Users press a handheld yarn tester onto the package by a sprung sleeve round its foot, so that every hand gives the same force. Design the sleeve. Heights are from the top of the foot's plate.

- Guide: a PTFE-lined bush, 17 mm outside and 20 mm long, fixed in the sleeve and running on a 14.96 mm tube.
- Stem: its end, 17.5 mm across, is the upper stop at 23.2 mm. The plate is the lower stop. Travel between them is 2.5 mm.
- Spring: 25 mm outside, 1.4 mm wire, 21 mm free, 7 mm solid, 0.99 N/mm, standing on the plate. It must give 10.2 N when the sleeve is 1.8 mm down, where its top edge meets a mark on the tube.
- A loose ring with a 41.5 mm bore surrounds the sleeve up to 4.2 mm.
- A thumb pushing on one side mustn't jam it.
- 60 g at most; clean to handle beside yarn, in linty air.
- Quantity: 3,000 a year.

Force depends on where the sleeve holds the spring, so the lengths come first. Between the stops there is 23.2 mm; less 2.5 mm of travel, the sleeve is 20.7 mm long. For 10.2 N the spring must be 21 - 10.2 / 0.99 = 10.7 mm long. The sleeve then stands 0.7 mm above the plate, so the spring's groove is 10 mm deep.

The groove's inner wall, 21.5 mm across, centres the spring. Its 4 mm width leaves room for a milling cutter to reach the bottom.

The outside is 41 mm, which clears the ring by 0.25 mm a side. A push on that rim jams a 20 mm guide only above a friction of 20 / (2 x 20.5) = 0.49, well beyond a PTFE lining. The bush presses in up to a 0.7 mm lip, whose 15.3 mm bore clears the tube.

Turned in 6061 aluminium it weighs 19.4 cm³ x 2.7 = 52 g; steel would be about 150 g. Anodising keeps bare metal from marking hands and yarn.

The part in build123d (millimetres):

```python
"""Foot body, the sleeve; heights count from its lower end, which is 2.5 mm above the plate at the upper stop."""

from build123d import *

EDGE = 0.3  # chamfer on turned edges
LEAD_IN = 0.2  # chamfer on the lower outer edge, which enters the loose ring
BODY_D = 41
BODY_H = 20.7
BODY_EDGE = 0.5
WELL_D, WELL_W, WELL_H = 25.5, 4, 10  # ring groove for the foot spring, by its middle
LINER_D, LINER_L, BODY_BORE = 17, 20, 15.3  # ISO 3547 PTFE-lined bush, pressed up to a lip


def turned(*corners):
    """A round piece from the corners of its half section: diameter, height and, if it has one, chamfer."""
    with BuildPart() as piece:
        with BuildSketch(Plane.XZ) as section:
            with BuildLine():
                Polyline([(c[0] / 2, c[1]) for c in corners], close=True)
            make_face()
            for d, z, size in (c for c in corners if len(c) == 3):
                chamfer(section.vertices().sort_by_distance((d / 2, z))[0], size)
        revolve(axis=Axis.Z)
    return piece.part


inner, outer = WELL_D - WELL_W, WELL_D + WELL_W

result = turned((LINER_D, 0, EDGE), (inner, 0), (inner, WELL_H), (outer, WELL_H), (outer, 0), (BODY_D, 0, LEAD_IN), (BODY_D, BODY_H, BODY_EDGE),
              (BODY_BORE, BODY_H), (BODY_BORE, LINER_L), (LINER_D, LINER_L))
```
